- The vibrating tube of a micro ultrasonic motor. It whirls in its first bending mode, below 125 kHz, and turns a rotor in each mouth by friction.
- Datum: the tube's middle, on the shaft axis.
- Rotors: spherical noses of 1.2 mm radius, centres at ±5.4 mm. Each presses in with 8 mN and takes up to 6 µN m.
- Bearing rings with a 2.5 mm bore start at ±5.2 mm and must not be touched.
- Soft washers, 0.5 mm thick with a 2.2 mm bore, sit at ±2.6 mm. They need about 0.2 mm of stretch to grip, and must lie on the still points of the vibration.
- A 1 mm rod runs through the middle, untouched.
- A 6 µm piezo film of PZT is grown on the outside afterwards, hydrothermally, and the tube serves as its inner electrode.
- Handled with tweezers; dry room; 10 a year.

The piece must conduct, ring well and survive tweezers with a thin edge. Stainless steel would do all that, but a hydrothermal PZT film takes root in titanium, so it is titanium, cut from drawn tube and turned. The washers' stretch sets the outside at 2.4 mm.

The still points of a free tube lie 0.276 of its length from the middle. At 10 mm long that is 2.76 mm, under the washers, and the ends stay 0.2 mm clear of the bearing rings. I expect resonance at 106 to 110 kHz. A bore of 1.9 mm leaves 0.45 mm round the rod.

Each mouth has a cone at 25.5 degrees from the axis. The mouth moves about half as far along the axis as across it, so this face is nearly square to the motion and slips little. The nose touches at 1.2 × cos 25.5° = 1.08 mm radius, 0.12 mm inside the end. The cone leaves an edge of only 0.06 mm, which needs care. The outside stays plain, because a flat on one side would separate the two bending modes.

CAD program (CadQuery, mm):

```python
"""Stator. Plain titanium tube with a cone in each mouth; it is also the film's inner electrode."""

import math
import cadquery as cq

STATOR_D, STATOR_BORE, STATOR_L = 2.4, 1.9, 10
CONE_ANGLE = 25.5  # rotor seats, measured from the axis
BALL_SPAN = 10.8  # between the centres of the two ball noses as they lie in the seats
NOSE_BALL_R = 1.2
CONE = math.radians(CONE_ANGLE)
ROTOR_X = BALL_SPAN / 2
CONE_R = NOSE_BALL_R / math.cos(CONE) - (ROTOR_X - STATOR_L / 2) * math.tan(CONE)
CONE_L = (CONE_R - STATOR_BORE / 2) / math.tan(CONE)

end = STATOR_L / 2
stator = (
    cq.Workplane("XZ")
    .polyline([
        (STATOR_D / 2, -end), (STATOR_D / 2, end), (CONE_R, end), (STATOR_BORE / 2, end - CONE_L),
        (STATOR_BORE / 2, CONE_L - end), (CONE_R, -end),
    ])
    .close()
    .revolve(360, (0, 0, 0), (0, 1, 0))
)

result = stator
```
